- Adapter between a robot's forearm and its hand. The arm has no driven wrist, so the hand's angle about the forearm is set by hand, in steps of 30° or finer.
- Forearm end: a flat face 48 mm across, with a 20 mm pilot bore and four M4 threads on a 31.5 mm circle.
- Hand: a flat plastic foot 70 mm across and 5 mm thick, with four M3 clearance holes on a 56 mm circle. It must lie flat on the adapter.
- The hand's face stands 10 mm from the forearm's end.
- Worst load: the elbow drive pressing the palm against something solid, 250 N sideways, 64 mm beyond the hand's face.
- Dry indoor use; two a year.

Two bolt circles on one axis make this a turned part, here in 6061. It is a disc 76 mm across and 10 mm thick. A 19.96 mm spigot, 3 mm long, centres it in the forearm's pilot.

The M4 screws go in from the hand's side, and their heads would hold the hand off. A recess 42 mm across and 4.5 mm deep takes the 4 mm heads and leaves 5.5 mm of metal under them.

For the angle there are 16 M3 threads on the 56 mm circle. The hand uses four at a time, so it can be set in steps of 22.5°.

The worst load tilts the disc with 250 N x 74 mm = 18.5 N m. The two far M4 screws, 35 mm from the edge it tips over, see 18.5 N m / (2 x 35 mm) = 0.26 kN each, which is small for an M4. A 15 mm bore runs through the middle.

The part in FreeCAD (millimetres):

```python
"""Wrist disc. Its ring of holes lets the hand be set in steps.

z = 0 is the elbow's axis, and the hand points down: the forearm's end lies at z = -145, and the hand's face at z = -155."""

import math

import FreeCAD as App
import Part
from FreeCAD import Vector

FOREARM = 155  # elbow to wrist face
CLEARANCE = {3: 3.4, 4: 4.5, 5: 5.5, 6: 6.6}
SLIP = 0.04  # a pilot is so much under its bore
LEAD_IN = 0.4


def circle(diameter, count, start=0, z=0):
    """Points on a bolt circle."""
    angles = [math.radians(start + 360 * k / count) for k in range(count)]
    return [Vector(diameter / 2 * math.cos(a), diameter / 2 * math.sin(a), z) for a in angles]


def drill(places, diameter, depth):
    """Cylinders to cut, upwards from the points."""
    return [Part.makeCylinder(diameter / 2, depth, p) for p in places]


def broken(profile):
    """A turned profile of (diameter, z) or (diameter, z, chamfer), with its chamfers drawn in."""
    points = []
    for before, (d, z, *edge), after in zip(profile[-1:] + profile, profile, profile[1:] + profile[:1]):
        corner = Vector(d / 2, 0, z)
        for other in (before, after) if edge else ():
            way = (Vector(other[0] / 2, 0, other[1]) - corner).normalize() * edge[0]
            points.append(corner + way)
        if not edge:
            points.append(corner)
    return points


def half_section(profile):
    points = broken(profile)
    return Part.Face(Part.makePolygon(points + points[:1]))


WRIST, WRIST_T, WRIST_PILOT, WRIST_STEPS = 76, 10, 20, 16
WRIST_BORE, WRIST_RECESS, WRIST_GRIP = 15, 42, 5.5
WRIST_SCREWS = circle(31.5, 4, 45, WRIST_T - FOREARM - WRIST_GRIP)  # ISO 9409-1-31.5-4, with M4
PALM_PCD = 56


def wrist_profile():
    back, spigot = WRIST_T - FOREARM, WRIST_PILOT - SLIP
    return [(WRIST_RECESS, -FOREARM, 0.5), (WRIST, -FOREARM, 1), (WRIST, back, 1), (spigot, back), (spigot, back + 3, LEAD_IN), (WRIST_BORE, back + 3, 0.3),
            (WRIST_BORE, back - WRIST_GRIP), (WRIST_RECESS, back - WRIST_GRIP)]


disc = half_section(wrist_profile()).revolve(Vector(0, 0, 0), Vector(0, 0, 1), 360)
holes = drill(WRIST_SCREWS, CLEARANCE[4], WRIST_GRIP)
holes += drill(circle(PALM_PCD, WRIST_STEPS, 0, -FOREARM), 3, WRIST_T)  # tapped M3, through

result = disc.cut(holes)
Part.show(result)
```
